- Connects a bulb's driver board to its metal screw cap, which is the lamp's neutral contact.
- Datum: the cap's rim, on the lamp's axis.
- Board: a 0.7 mm hole, 9.2 mm from the axis; the board's faces are 8 and 9 mm below the rim. This joint is soldered before the cap goes on.
- Cap collar: 25.8 mm outside, 0.3 mm wall, nickel plated, solderable on the outside only, since cement fills the inside.
- Glass: 23.4 mm across inside the collar, from 3.7 to 0.2 mm below the rim. Above that it widens at 45°.
- A plastic cup, 23.2 mm across, ends 5.2 mm below the rim; pass over it.
- The cap slides up over the board and this part, so the last joint must be made afterwards.
- Current: under 0.1 A. No load after curing.
- Yearly: 500,000.

Since the cap arrives after the board joint is made, the free end has to be bent last, by hand or tool, at the rim. That calls for soft wire: copper, tinned so that both ends solder at once. It is 0.4 mm thick, which enters the 0.7 mm hole and leaves about 0.5 mm of cement towards the glass in the 0.9 mm gap.

From the board it rises, slants outwards at 45° over the plastic cup, and runs up against the inside of the collar. Once the cap is on, the end is folded over the rim and lies 1.5 mm down the outside, where it is soldered to the nickel. The fold's centreline radius is only 0.3 mm, because it has to hug a 0.3 mm wall under the widening glass.

The price is a joint that stands about 0.4 mm out from the collar, so it needs trying in tight lampholders.

The model, in FreeCAD:

```python
"""Shell wire. z = 0 is the tip of the cap's centre contact, 27 mm below the cap's rim; z points up, towards the glass."""

import math

import FreeCAD as App
import Part
from FreeCAD import Vector

WIRE_D = 0.4
CAP_H = 27
COLLAR_D, COLLAR_Z = 25.8, 23.5  # outside diameter, and the height at which the collar starts
SHELL_T = 0.3
GRIP = 0.04
BOARD_Z = 18
PADS = {"live": (-7.9, -4.1), "neutral": (-8.2, 4.1), "plus": (2.4, 8.6), "minus": (3.2, -8.2)}
TAIL = 1
HOOK_L, HOOK_BEND = 1.5, 0.3  # the shell wire is soldered to the outside of the collar


def shell_wire_path():
    """Up from the board, out over the plastic cup, up between glass and collar, and down over the rim."""
    pad = Vector(*PADS["neutral"], 0)
    inner, outer = COLLAR_D / 2 - SHELL_T - (WIRE_D - GRIP) / 2, COLLAR_D / 2 + (WIRE_D - GRIP) / 2
    knee, top = COLLAR_Z + WIRE_D, CAP_H + (outer - inner) / 2
    section = [(pad.Length, BOARD_Z - TAIL), (pad.Length, knee - inner + pad.Length), (inner, knee), (inner, top), (outer, top), (outer, CAP_H - HOOK_L)]
    outward = Vector(pad).normalize()
    return [outward * r + Vector(0, 0, z) for r, z in section]


def rounded_wire(points, radius):
    """Polyline through the points, with an arc at every inner corner."""
    edges = []
    start = points[0]
    for before, corner, after in zip(points, points[1:], points[2:]):
        back = (before - corner).normalize()
        ahead = (after - corner).normalize()
        half_turn = (math.pi - back.getAngle(ahead)) / 2
        setback = radius * math.tan(half_turn)
        arc_start = corner + back * setback
        arc_middle = corner + (back + ahead).normalize() * (radius / math.cos(half_turn) - radius)
        arc_end = corner + ahead * setback
        edges.append(Part.LineSegment(start, arc_start).toShape())
        edges.append(Part.Arc(arc_start, arc_middle, arc_end).toShape())
        start = arc_end
    edges.append(Part.LineSegment(start, points[-1]).toShape())
    return Part.Wire(edges)


points = shell_wire_path()
d = WIRE_D
radius = HOOK_BEND

path = rounded_wire(points, radius)
profile = Part.Wire([Part.makeCircle(d / 2, points[0])])
wire = path.makePipeShell([profile], True, False)

result = wire
Part.show(result)
```
